The front of a robot's wrist housing is closed by this part, which also holds the last axis's motor on its back and its gear set on its front. From the housing's face, 82 by 90 mm with a room 63 mm square, M5 threads at ±34 and ±38.5 and two 4 mm dowels at ±40 on the long middle line, the motor's face lies 7 mm inside (50 mm pilot, four M5 on a 70 circle). A 70 mm gear ring lies from 11 to 20 mm outside, with 3 mm screw heads behind it, and an 86 mm housing ring sits at 17 on eight M3 on a 78 circle. An O-ring of 1 mm cord lies round the gear ring, under the housing ring. The part takes 45 N·m of bending and 40 of twist at the peak, keeps grease in and dust out; 1,500 a year.

Motor and gear ring must share one axis, so both seats are in one piece, milled from 6061-T6 plate and anodised.

The plate is 17 mm thick and has the housing's outline. A 60 mm square boss reaches 7 mm into the housing to meet the motor, with a 50 mm pilot bore and an O-ring recess round it. The front pocket is 70.02 mm across and 10 deep, with a step 72.8 across and 0.75 deep at its mouth for the gear ring's O-ring. The gear ring enters it by 6 mm, and the screw heads behind the ring keep 1 mm to the floor. A 24 mm hole lets the motor's drive through. The motor's threads end short of the pocket, so grease can't follow them.

The outer rim bears on the housing metal to metal, which keeps the joint stiff. The gasket lies inside it in a 0.8 mm groove round the boss. Four M5 at 6 kN, 0.15 friction and 51 mm radius hold 180 N·m against the 40 of twist.

The model, in CadQuery:

```python
"""Wrist flange. x points out of the housing along the last axis, and the housing's face lies at x = 45; the long side runs along z."""

from math import radians, tan
import cadquery as cq

PITCH = {3: 0.5, 5: 0.8}
CLEAR = {5: 5.5}
DRILL_POINT = 140
MOTOR_RING = (1.5, 2.1, 1.15)  # O-ring round the motor's pilot: cord, then width and depth of its recess
MOTOR_PILOT = 50
MOTOR_CIRCLE = 70

WRIST_FACE = 45
WRIST_HALF = (41, 45)
FLANGE_FACE = 62
J6_MOTOR_X = 38
GROOVE_DEEP = 0.8
SPLINE_D = 70


def plate(a, b, wide, high, r):
    """A block from x = a to x = b with rounded corners."""
    return cq.Workplane("YZ", origin=(a, 0, 0)).rect(wide, high).extrude(b - a).edges("|X").fillet(r)


def bore(d, a, b):
    """A round seat from x = a to x = b."""
    return cq.Workplane("YZ", origin=(a, 0, 0)).circle(d / 2).extrude(b - a)


def threads(x, inward, r, count, first, d, depth):
    """A ring of tapped holes, each with the drill that goes ahead of the tap."""
    core = round(d - PITCH[d], 1)
    deep = depth + 2 * PITCH[d]
    tip = deep + core / 2 / tan(radians(DRILL_POINT / 2))
    cutter = (
        cq.Workplane("XZ")
        .polyline([(0, 0), (d / 2, 0), (d / 2, depth), (core / 2, depth), (core / 2, deep), (0, tip)])
        .close()
        .revolve(360, (0, 0), (0, 1))
        .val()
    )
    plane = cq.Plane(origin=(x, 0, 0), xDir=(0, 1, 0), normal=(inward, 0, 0))
    return cq.Workplane(plane).polarArray(r, first, 360, count).eachpoint(lambda loc: cutter.moved(loc), True)


# Flange, groove and boss
piece = (
    plate(WRIST_FACE, FLANGE_FACE, 2 * WRIST_HALF[0], 2 * WRIST_HALF[1], 5)
    .cut(plate(WRIST_FACE, WRIST_FACE + GROOVE_DEEP, 72, 72, 8))
    .union(plate(J6_MOTOR_X, WRIST_FACE + GROOVE_DEEP, 60, 60, 6))
)

# Spline ring seat, spline seat and shaft way
piece = (
    piece.cut(bore(SPLINE_D + 2.8, FLANGE_FACE - 0.75, FLANGE_FACE))
    .cut(bore(SPLINE_D + 0.02, 52, FLANGE_FACE - 0.75))
    .cut(bore(24, 40, 52))
)

# Motor ring seat and motor pilot
piece = (
    piece.cut(bore(MOTOR_PILOT + 2 * MOTOR_RING[1], J6_MOTOR_X, J6_MOTOR_X + MOTOR_RING[2]))
    .cut(bore(MOTOR_PILOT, J6_MOTOR_X + MOTOR_RING[2], J6_MOTOR_X + 3.5))
)

# Bolt holes and dowels
bolt_holes = (
    cq.Workplane("YZ", origin=(WRIST_FACE, 0, 0))
    .rarray(68, 77, 2, 2)
    .circle(CLEAR[5] / 2)
    .extrude(FLANGE_FACE - WRIST_FACE)
)
dowels = (
    cq.Workplane("YZ", origin=(WRIST_FACE, 0, 0))
    .pushPoints([(0, 40), (0, -40)])
    .circle(4.02 / 2)
    .extrude(FLANGE_FACE - WRIST_FACE)
)
piece = piece.cut(bolt_holes).cut(dowels)

# Adapter threads and motor threads
piece = (
    piece.cut(threads(FLANGE_FACE, -1, 39, 8, 22.5, 3, 12.5))
    .cut(threads(J6_MOTOR_X, 1, MOTOR_CIRCLE / 2, 4, 45, 5, 10.3))
)

result = piece
```
